The rear bearing fixes a servo motor's shaft lengthwise, and a brake with a 0.25 mm gap relies on it. Its outer ring must be clamped against the housing's shoulder without any float. Design the piece that does this.

Datum: the bearing's front face, on the axis.
- Bearing: 26 mm outside; the inner ring, 15.1 mm across, turns at 9,000 rpm and must stay free, as must the 12 mm shaft.
- Housing: its face lies 0.5 mm behind the datum, with M2.5 threads at x ±13, y ±8.5. This face is the floor of a cast recess, a 40.6 mm disc with two flats at y ±15.
- Motor leads pass in a window from y 16.8 to 21.4; brake screws end at x ±8, y ±18.5.
- Windings and their leads leave 4.8 mm in front of the datum, screw heads included.
- The piece is slipped over the shaft before the bearing.
- 5,000 a year.

A flat plate does the job, and at this volume it is pierced and blanked from 2.5 mm S355 in a progressive die, then zinc plated. With button heads 1.4 mm high it takes 3.9 of the 4.8 mm.

The 20 mm bore clears the turning inner ring by 2.4 mm all round and bears on the outer ring. The housing face lies 0.5 mm lower, so the screws press the plate on the bearing and never on the housing. At 0.4 N m each M2.5 screw pulls about 800 N, together 3.2 kN.

The screws are 15.5 mm from the axis, only 2.5 mm outside the bearing. This short lever keeps the plate nearly flat.

The outline is a 39.6 mm disc with two flats, 29 mm apart. They stop at y 14.5, 2.3 mm short of the lead window and clear of the brake's screws. The plate has 0.5 mm of play all round in its cast recess.

The part in build123d (millimetres):

```python
"""Bearing retainer."""

from build123d import *

M25_CLEAR = 2.9
RETAINER_D = 39.6
RETAINER_W = 29
RETAINER_BORE = 20
RETAINER_T = 2.5
RETAINER_SCREW_X, RETAINER_SCREW_Y = 13, 8.5


def four(x, y):
    return [(x, y), (-x, y), (-x, -y), (x, -y)]


RETAINER_SCREWS = four(RETAINER_SCREW_X, RETAINER_SCREW_Y)


def retainer_outline(play=0, z=0):
    """A disc with two flats, which clear the leads and the brake's screws."""
    with BuildSketch(level(z)) as shape:
        Circle(RETAINER_D / 2 + play)
        Rectangle(2 * RETAINER_D, RETAINER_W + 2 * play, mode=Mode.INTERSECT)
        fillet(shape.vertices().filter_by(lambda v: abs(v.Y) > 1), 3 + play)
    return shape.sketch


def discs(d, places, plane=Plane.XY):
    with BuildSketch(plane) as shape:
        with Locations(*places):
            Circle(d / 2)
    return shape.sketch


def level(z):
    return Plane.XY.offset(z)


with BuildPart() as retainer:
    extrude(retainer_outline(), RETAINER_T)
    extrude(discs(RETAINER_BORE, [(0, 0)]), RETAINER_T, mode=Mode.SUBTRACT)
    extrude(discs(M25_CLEAR, RETAINER_SCREWS), RETAINER_T, mode=Mode.SUBTRACT)

result = retainer.part
```
